Job: the seat under each end of a router's gantry beam, where the beam rests on its upright.

The beam is a steel hollow section, 120 mm deep with 8 mm walls. The upright ends in a level steel plate 15 mm thick. From the seat's centre, that plate has four 11 mm holes at ±58 mm along the beam and ±40 mm across it; M10 screws come up through them, since nobody can reach inside the beam. A 24 mm cable opening passes through beam and plate, 10 mm outboard and 28 mm to the front.

A seat carries up to 2 kN down and 330 N m tipping to the front. The two seats of a beam must lie in one plane after all welding. Once the gantry has been squared, it must come apart and go back to the same position. One piece should serve both ends. 240 a year.

The beam's 8 mm wall is too thin for a good M10 thread, so the foot is a 15 mm S235 plate, 150 x 120 mm, welded underneath. It is cut by laser from 16 mm plate. After welding, both feet of a beam are skimmed by 1 mm to the drawn 15 mm in one clamping, which puts them in one plane.

Four M10 threads go right through. With a washer under its head, an M10 x 30 screw enters by 13 mm. Tipping about the front edge, the rear pair is 100 mm away, so 330 N m pulls each screw with about 1.7 kN, well within an M10.

Two 8 mm dowel holes are reamed through foot and upright together after squaring. At 7.98 mm they grip an 8 m6 pin by about 0.03 mm, and the beam's wall above keeps the pins from being driven out; tight in both plates, they would lock the joint. So only the foot keeps them: the upright's two holes must be reamed on to 8.03 mm before the pins are pressed into the foot. The joint then slips apart and returns to its place within a few hundredths of a millimetre. The plate has two 24 mm cable openings, 28 mm to either side of the middle. Turned round for the other end of the beam, one of them still meets the beam's opening.

The model, in build123d:

```python
"""Beam foot."""

from build123d import *

LEAD_IN = 0.5
DOWEL_TIGHT = 7.98
REAM_STOCK = 0.3
BEAM_D = 120
UPRIGHT_T = 15
SEAT_L = 150
SEAT_BOLTS = [(x, y) for x in (-58, 58) for y in (-40, 40)]
SEAT_DOWELS = [(-58, 18), (58, -18)]  # reamed through both plates once the gantry is squared
SEAT_WAYS = [(10, -28), (10, 28)]
WAY_D = 24
UP = (0, 0, 1)
DOWN = (0, 0, -1)
RIGHT = (1, 0, 0)
BACK = (0, 1, 0)
BELOW = (Align.CENTER, Align.CENTER, Align.MAX)


def frame(origin, z=UP, x=None):
    return Location(Plane(origin, x_dir=x or (BACK if abs(z[0]) > 0.9 else RIGHT), z_dir=z))


def on(normal, points):
    """Places on a face, their z pointing out of it."""
    return [frame(p, normal) for p in points]


def drill(places, d, depth):
    with Locations(*places):
        Cylinder(d / 2, depth, align=BELOW, mode=Mode.SUBTRACT)


def seat(place, d, depth):
    """A bore with its lead-in."""
    drill([place], d, depth)
    with Locations(place):
        Cone(d / 2, d / 2 + LEAD_IN, LEAD_IN, align=BELOW, mode=Mode.SUBTRACT)


def dowel_holes(places, d, depth, blind=False):
    """A blind one is drilled deeper than the reamer goes."""
    for spot in places:
        seat(spot, d, depth)
    if blind:
        drill(places, round(d - REAM_STOCK, 1), depth + 3)


def plate(length, width, thickness, radius=0):
    with BuildPart() as part:
        with BuildSketch():
            RectangleRounded(length, width, radius) if radius else Rectangle(length, width)
        extrude(amount=thickness)
    return part.part


hole = 10

with BuildPart() as part:
    add(plate(SEAT_L, BEAM_D, UPRIGHT_T, 5))
    drill(on(UP, [(x, y, UPRIGHT_T) for x, y in SEAT_BOLTS]), hole, UPRIGHT_T)
    drill(on(UP, [(x, y, UPRIGHT_T) for x, y in SEAT_WAYS]), WAY_D, UPRIGHT_T)
    dowel_holes(on(DOWN, [(x, y, 0) for x, y in SEAT_DOWELS]), DOWEL_TIGHT, UPRIGHT_T)

result = part.part
```
